A pipetting robot's deck has nests for 127.76 x 85.48 mm footprints. Design the base that stands our thermocycler module, at most 10 kg (98 N), in three of them.

Measure x rearward and y sideways from the body's centre, z up from the nests' floor. The footprints start at x = -115.5, -25 and 65.5. Only part of the third is used, as the body ends at x = 117.5. Between nests stand walls 4 mm wide and 2.5 mm high, centred on x = -27.5 and 63.

The module's steel floor, 3 mm thick and 235 x 163.6 mm, rests on the base at z = 5. It has M3 threads at (±100, 0). Four pillars with M4 threads stand on it, over holes at (-60, ±50) and (35, ±27), and are screwed down from below. No screw may stand proud underneath.

It gets wiped with ethanol and dilute bleach. We build 1,000 a year.

The base must drop into three nests, straddle two walls and take six screws from below. A flat plate does all of this: 5 mm aluminium 6061-T6, laser-cut, with the grooves milled, then anodised.

Two feet have the full footprint of 85.48 x 127.76 mm. The third is cut off at 50 mm, which keeps the plate 2 mm inside the end of the floor. At 90.5 mm pitch the grooves come out 90.5 - 85.48 = 5 mm wide. They are 3 mm deep, so each wall has 0.5 mm free on both sides and above it, and the module rests on its feet. A 0.5 mm chamfer round the feet leads them into the nests.

Only 2 mm of plate remains over the grooves, but the steel floor screwed on top bridges them. All six holes lie in the feet, because an M4 countersunk head is 2.5 mm deep, more than the 2 mm over the grooves.

The part in OpenSCAD (millimetres):

```openscad
// Plinth. Two whole feet and part of a third; the walls between the nests lie in the grooves.

$fn = 96;
eps = 0.01;

SIDES = [-1, 1];  // right, left
CLEAR = [[3, 3.4], [4, 4.5]];  // screw size, clearance hole
BOTTOM = 5;

// SBS footprints that drop into the robot deck's nests
FOOT = [85.48, 127.76];
FOOT_H = 3;
NEST_PITCH = 90.5;
FOOT_LEAD = 0.5;

PLINTH = [231, FOOT[1]];
CORNER_R = 3;
PILLARS = [for (p = [[-60, 50], [35, 27]], s = SIDES) [p[0], s * p[1]]];
PLINTH_SCREWS = [[-100, 0], [100, 0]];
HOLE_DEPTH = 7;

front = -PLINTH[0] / 2;
rear = PLINTH[0] / 2;

function both(half, middle = 0) = [middle - half, middle + half];

// A box between limits, with rounded upright corners and a chamfer of size lead around its underside.
module slab(x, y, z, r, lead = 0) {
    hull()
        for (cx = [x[0] + r, x[1] - r], cy = [y[0] + r, y[1] - r])
            translate([cx, cy, z[0]]) {
                translate([0, 0, lead])
                    cylinder(h = z[1] - z[0] - lead, r = r);
                if (lead > 0)
                    cylinder(h = lead, r1 = r - lead, r2 = r);
            }
}

// Clearance hole with the seat of an ISO 10642 head.
module sunk(at, size, depth) {
    d = lookup(size, CLEAR);
    sink = 2.24 * size;
    translate([at[0], at[1], -eps]) {
        cylinder(h = depth + eps, d = d);
        cylinder(h = (sink - d) / 2 + eps, r1 = sink / 2 + eps, r2 = d / 2);
    }
}

difference() {
    union() {
        slab([front, rear], both(PLINTH[1] / 2), [FOOT_H, BOTTOM], CORNER_R);
        for (k = [0:2]) {
            x = front + k * NEST_PITCH;
            slab([x, min(x + FOOT[0], rear)], both(FOOT[1] / 2), [0, FOOT_H + eps], CORNER_R, FOOT_LEAD);
        }
    }
    for (p = PILLARS)
        sunk(p, 4, HOLE_DEPTH);
    for (p = PLINTH_SCREWS)
        sunk(p, 3, HOLE_DEPTH);
}
```
